A 6.9 m machine base has two long box beams, 180 mm high with 12 mm corner radii, whose inner faces stand 470 mm apart. This cross member ties them together at ten places, 700 mm apart, and has to stay below the plates that lie across the beams' tops. The base stands on feet outside the beams, so the beams try to roll: near a column, one member may have to resist 1 kN m at each end. It works indoors in welding dust; 400 are needed a year.

The member works in bending, so it needs height more than bulk. I use a channel of S235, 100 × 50 × 6 mm, standing with its web upright. Its 100 mm height fits within the 156 mm of flat beam wall between the corner radii, so both ends meet flat steel.

The section modulus is about 33,000 mm³. At 1 kN m the stress is 1,000,000 / 33,000 = 30 MPa, which leaves the joint to the beam as the more critical place. A channel is open on one side, so a welder can reach both faces of its web and flanges.

Both ends are square cuts at 470 mm, and there are no holes. Each piece is therefore one saw cut from stock bar, and 400 a year need only a length stop. It is painted together with the finished base.

The model, in CadQuery:

```python
"""Base rib, drawn lying on its web: x runs from beam to beam, and y is upright in the base."""

import cadquery as cq

BASE_W = 630
BEAM_W = 80
RIB_W = 100
RIB_H = 50
RIB_WALL = 6
RIB_LENGTH = BASE_W - 2 * BEAM_W

rib = (
    cq.Workplane("XY")
    .box(RIB_LENGTH, RIB_W, RIB_H, centered=(True, True, False))
    .faces(">Z")
    .workplane()
    .rect(RIB_LENGTH, RIB_W - 2 * RIB_WALL)
    .cutBlind(-(RIB_H - RIB_WALL))
)

result = rib
```
